The thumb presses this button to work a hand pipette, and the fingers turn it against up to 30 N mm to set the volume. It sits on a 3 mm steel rod whose last 11 mm is a blade, 1.8 mm thick and 3 mm wide, with a groove 0.35 mm deep across the blade's edges, 1.7 mm below the rod's end; users may lean 100 N on it, yet it must pull off by hand for calibration. When it's fully down, anything wider than 10 mm has to stay less than 4.5 mm below the rod's end and nothing may reach lower than 14.5 mm, a separate 14 mm cap closes the top, and 50,000 a year must bear wiping with ethanol.

The push goes into the two shoulders beside the blade, only 1.92 mm² in all, so 100 N makes about 52 MPa. That is near the limit of PC-ABS and has to be tested. Turning is taken by a slot that fits the blade for 5.3 mm. Two fingers hold the button on, with beads 4.15 mm from their roots. The beads ride on over a 30° slope and hold at 45°, so the button goes on more easily than it comes off. Beads that fill the groove would stand 0.32 mm proud of the fingers, 4 mm from the roots, and strain them too far: each would bend 0.3 mm to pass the blade, and at 1.23 mm thick that makes 1.5 × 1.23 × 0.3/4² = 3.5% at the root, or about 2.9% allowing for their taper. PC-ABS bears about 2.5% once and 1.5% when the button comes off again and again. So the beads stand only 0.17 mm proud, which halves the bend and brings the strain to 1.5 × 1.23 × 0.15/4.15² = 1.6%, or about 1.3% with the taper. They sit 0.15 mm above the groove's middle, so the button can lift only 0.05 mm before they hold, and they still hold against a pull of over 10 N.

The head is 19.4 mm across, which needs 30/9.7 = 3 N at the rim to turn. Below it the neck slims to 7 mm, within the 10 mm allowed.

It is injection moulded, with a hollow under the cap through which the core forms the fingers. Their sides lean 0.06 mm per mm, so the mould's steel closes on a slope and doesn't scrape. A recess 14.1 mm wide and 1.5 mm deep takes the cap.

CAD program (build123d, mm):

```python
"""Plunger button; z is 0 at its underside, and the rod's end is at z = 14."""

import math
from build123d import *

SHUT_OFF = 0.06  # mm a mm, where the halves of a mould shut on each other along the pull
SUB = Mode.SUBTRACT
ON_BASE = (Align.CENTER, Align.CENTER, Align.MIN)
ROD_D = 3
ROD_IN = 14
BLADE_T, BLADE_L, BLADE_DETENT = 1.8, 11, 1.7
BUTTON_R, BUTTON_L, BUTTON_WIDEST, CAP_R, CAP_IN = 9.7, 17, 13.8, 7, 1.5
DETENT_DEEP, DETENT_LAND, DETENT_LEAD, BEAD_PLAY, FINGER_L, PUSH_FIT = 0.35, 0.5, 30, 0.05, 4, 0.02
BEAD_SHORT = 0.15  # the beads don't fill the groove, which spares the fingers half the bend


def polygon(plane, *points):
    """A sketch through points (u, v), or (u, v, corner radius)."""
    with BuildSketch(plane) as sketch:
        Polygon(*[p[:2] for p in points], align=None)
        for p in points:
            if len(p) == 3:
                fillet(sketch.vertices().sort_by_distance((*p[:2], 0))[0], p[2])
    return sketch.sketch


def spin(*points, at=(0, 0), mode=Mode.ADD):
    """Revolves a profile of (radius, height) points about an upright axis."""
    return revolve(Pos(*at) * polygon(Plane.XZ, *points), Axis((*at, 0), (0, 0, 1)), mode=mode)


def detent(r, z, end):
    """The section of a groove or bead at height z on radius r: it holds at 45 degrees toward the rod's end (1 above, -1 below), and leads in from the other side."""
    root, half, over = r - DETENT_DEEP, DETENT_LAND / 2, DETENT_DEEP + 0.1
    return [(root + over, z + end * (half + over)), (root, z + end * half), (root, z - end * half), (root + over, z - end * (half + over / math.tan(math.radians(DETENT_LEAD))))]


def finger_taper(top):
    """The room in which the plunger button's fingers stand, up to a height; it narrows from their roots."""
    half, root = BLADE_T / 2 + PUSH_FIT, ROD_IN - BLADE_DETENT - FINGER_L
    side = [(half, root), (half - SHUT_OFF * (top - root), top)]
    with BuildPart() as part:
        extrude(polygon(Plane.YZ, *side, *[(-y, z) for y, z in side[::-1]]), ROD_D, both=True)
    return part.part


bore, half, seat, bead = ROD_D / 2 + PUSH_FIT, BLADE_T / 2 + PUSH_FIT, BUTTON_L - CAP_IN, ROD_IN - BLADE_DETENT
root = bead - FINGER_L
with BuildPart() as finger:
    extrude(polygon(Plane.XZ, (bore, root), (2.75, root), (2.55, bead + 0.9), (bore, bead + 0.9)), half, both=True)
    extrude(polygon(Plane.XZ, *detent(ROD_D / 2 + BEAD_PLAY + BEAD_SHORT, bead + BEAD_SHORT, 1)), half, both=True)  # raised as well, so the 45 degree side keeps its play
    add(finger_taper(BUTTON_L), mode=Mode.INTERSECT)
with BuildPart() as part:
    spin((0, 0), (3.35, 0, 0.6), (3.5, 4, 12), (5.2, 11, 2.5), (BUTTON_R - 0.15, 12, 1.8), (BUTTON_R, BUTTON_WIDEST), (BUTTON_R - 0.3, 15.9, 2.4), (CAP_R + 0.3, BUTTON_L), (CAP_R + 0.05, BUTTON_L),
         (CAP_R + 0.05, seat), (6.2, seat), (6.1, 13.5), (4, 13, 1), (3.5, root), (0, root))
    Cylinder(bore, ROD_IN - BLADE_L, align=ON_BASE, mode=SUB)
    Box(2 * bore, 2 * half, root, align=ON_BASE, mode=SUB)
    with PolarLocations(0, 2):
        add(finger.part)

result = part.part
```
